Grippers are bolted to this part, the last one of a handling robot, and changed often.
- Tool side: ISO 9409-1-80-6-M8, so 100 h8 outside, a 50 H7 recess, six M8 threads on an 80 circle and an 8 H7 pin hole on the same circle.
- Robot side: a reducer's output, 86 across, with a central boss 30 across and 4 high. Around the output, a fixed ring lies 1 mm further back. Five M8 threads stand on a 68 circle in steps of 60°. In the sixth direction, at radius 30, a 6 mm dowel stands out by 6. The tool's pin must lie in that same direction.
- Load: 50 kg, centred up to 200 mm ahead; 280 N m of peak torque.
- Every millimetre of length adds to the wrist's load.
- No screw head may touch the gripper.
- Splashed water. 1,200 a year.

Threads that are used at every gripper change should be in steel. C45 is turned to 100 across, drilled, and zinc-plated against splashes.

Its thickness is kept to 14 mm. The reducer's M8 heads are 8 high and sit 8.5 deep, which leaves 5.5 mm under them. The tool's threads run right through, so they still have 14 mm, well over one and a half diameters. But the reducer's output lies behind them: a gripper's screw may enter by 13 mm at most, since a longer one lands on the reducer before it clamps the gripper. The robot's manual must give that limit.

The five screws stand 30° from the tool's threads, with about 9 mm of metal between a counterbore and the nearest thread. Peak torque pulls at 280 / 0.034 = 8.2 kN. Five M8 of class 12.9, at about 28 kN each, hold 21 by friction.

The boss centres the flange in a seat 5 deep. The dowel only sets its angle, so its slot points at the axis and gives 1 mm each way. A 20 mm hole joins the seat and the 6 mm deep recess.

The model, in CadQuery:

```python
"""Tool flange. Z points to the gripper and starts at the mounting face of the reducer's case, so the flange lies from 37 to 51."""

import math
import cadquery as cq


def polar(radius, angle):
    return (radius * math.cos(math.radians(angle)), radius * math.sin(math.radians(angle)))


def circle_of(count, across, first=0):
    return [polar(across / 2, first + 360 * k / count) for k in range(count)]


LEAD_IN = 0.5
H7 = 0.02  # added to the boss's seat, near the top of 30 H7, and to the width of the dowel's slot
CLEAR = {8: 9}
OUTPUT_DOWEL = (6, 16, 6)
DOWEL_TRAVEL = 1  # each way, along its slot in the link
FLANGE_HOLES = circle_of(6, 68, 90)[1:]  # the dowel takes the sixth place
REDUCER_OUT = 37
REDUCER_BOSS = 30
REDUCER_DOWEL = (0, 30)
TOOL_HOLES = circle_of(6, 80)  # ISO 9409-1-80-6-M8
TOOL_PIN = (0, 40)


def drill_point(across):
    """Carbide drills have a point of 140 degrees; the large ones are of HSS, with 118."""
    return across / 2 * math.tan(math.radians(20 if across <= 20 else 31))


FLANGE_FACE = REDUCER_OUT + 14
FLANGE_SEAT = FLANGE_FACE - 8.5

# ISO 9409-1-80-6-M8: 100 h8 outside, 50 H7 recess, 8 H7 pin hole
boss_seat = cq.Workplane("XY", origin=(0, 0, REDUCER_OUT)).circle((REDUCER_BOSS + H7) / 2).extrude(5)
recess = cq.Workplane("XY", origin=(0, 0, FLANGE_FACE - 6)).circle(50 / 2).extrude(6)
flange = (
    cq.Workplane("XY", origin=(0, 0, REDUCER_OUT))
    .circle(100 / 2)
    .circle(20 / 2)
    .extrude(FLANGE_FACE - REDUCER_OUT)
    .cut(boss_seat)
    .cut(recess)
)
flange = flange.edges("%CIRCLE").edges(cq.selectors.RadiusNthSelector(0)).chamfer(LEAD_IN)
flange = flange.faces("<Z or >Z").edges().chamfer(LEAD_IN)

# screws to the reducer, and the tool's threads
flange = (
    flange.faces(">Z")
    .workplane(origin=(0, 0, 0))
    .pushPoints(FLANGE_HOLES)
    .cboreHole(CLEAR[8], 14, FLANGE_FACE - FLANGE_SEAT)
    .faces(">Z")
    .workplane(origin=(0, 0, 0))
    .pushPoints(TOOL_HOLES)
    .hole(8)
)

# reamed pin hole
pin_end = FLANGE_FACE - 10 - 1
pin_hole = (
    cq.Workplane("XZ")
    .polyline([(0, FLANGE_FACE), (8 / 2, FLANGE_FACE), (8 / 2, pin_end), (0, pin_end - drill_point(8))])
    .close()
    .revolve(360, (0, 0), (0, 1))
    .translate((*TOOL_PIN, 0))
)

# The slot points at the axis: the spigot centres the link, and the dowel only clocks it.
across, _, out = OUTPUT_DOWEL
wide = across + H7
dowel_slot = (
    cq.Workplane("XY", origin=(*REDUCER_DOWEL, REDUCER_OUT))
    .slot2D(wide + 2 * DOWEL_TRAVEL, wide, 90)
    .extrude(out + 0.5)
)

result = flange.cut(pin_hole).cut(dowel_slot)
```
